- Fixes a spray nozzle to the lower end of a hanging tube on a drone.
- Datum: the tube's end, z up along its axis.
- Tube: carbon, 18 mm outside, 1 mm wall, above z = 0. It must not be drilled or crushed.
- Nozzle: a 12 mm stem from z = -6 up to z = 12, inside the tube. Below z = -6 it widens to 15 mm.
- Liquid at 4.5 bar acts on the stem's 6 mm bore and pushes the nozzle down with 13 N; the nozzle weighs about 30 g.
- Users take the nozzle off for cleaning and set its angle, with ordinary hand tools.
- Always wet with pesticide or fertiliser; motor vibration.
- 1,500 a year.

Two diameters must be held and released together, so I use one slit collar with a single M3 screw and lock nut. Glass-filled nylon is stiff enough to clamp and doesn't corrode. At 1,500 a year a small mould pays.

The upper part grips 9 mm of the tube with an 18.05 mm bore. The neck grips 6 mm of stem with an 11.92 mm bore. The stem, being the tighter fit, is gripped first, and further turning closes the collar on the tube. The step between the bores rests against the tube's end.

The ring is 22.5 mm across and the neck 17 mm. The screw crosses the ears 14.2 mm from the axis. The slit is 1 mm wide at the bottom and opens upward at 3 degrees a side, so the mould halves can shut on each other there without a slide. The screw hole is drilled after moulding.

The model, in CadQuery:

```python
"""Nozzle collar."""

import cadquery as cq

CLEAR = {3: 3.4, 4: 4.5, 5: 5.5}
LANCE_D = 18
COLLAR_D, COLLAR_H, COLLAR_NECK, COLLAR_SLIT, COLLAR_SCREW_Y = 22.5, 9, 6, 1, 14.2
SLIT_LEAN = 3  # degrees: the mould's halves shut on each other along the slit's sides
STEM_D = 12


def turned(profile):
    """The solid that an (r, z) outline sweeps about z."""
    return cq.Workplane("XZ").polyline(profile).close().revolve(360, (0, 0, 0), (0, 1, 0))


COLLAR_EAR, COLLAR_BORE, COLLAR_GRIP = 3.5, LANCE_D + 0.05, STEM_D - 0.08  # the stem is gripped first, so that one screw closes on both


def collar_blank():
    """A slit collar that grips lance and nozzle stem; z = 0 at the lance's end."""
    r, neck = COLLAR_D / 2, STEM_D / 2 + 2.5
    ring = turned([
        (COLLAR_BORE / 2, COLLAR_H),
        (r, COLLAR_H),
        (r - 0.2, -2.2),
        (neck, -2.2),
        (neck - 0.1, -COLLAR_NECK),
        (COLLAR_GRIP / 2, -COLLAR_NECK),
        (COLLAR_GRIP / 2, 0),
        (COLLAR_BORE / 2, 0),
    ])
    ear = (
        cq.Workplane("XY", origin=(0, COLLAR_SCREW_Y - 0.5, COLLAR_H))
        .placeSketch(cq.Sketch().rect(2 * COLLAR_EAR, 8.6).vertices().fillet(1))
        .extrude(-COLLAR_H, taper=0.6)
    )
    slit = (
        cq.Workplane("XY", origin=(0, 12, -COLLAR_NECK))
        .rect(COLLAR_SLIT, 20)
        .extrude(COLLAR_H + COLLAR_NECK, taper=-SLIT_LEAN)
    )
    return ear.union(ring).cut(slit)


screw_hole = (
    cq.Workplane("YZ", origin=(-COLLAR_EAR, COLLAR_SCREW_Y, COLLAR_H / 2))
    .circle(CLEAR[3] / 2)
    .extrude(2 * COLLAR_EAR)
)

result = collar_blank().cut(screw_hole)
```
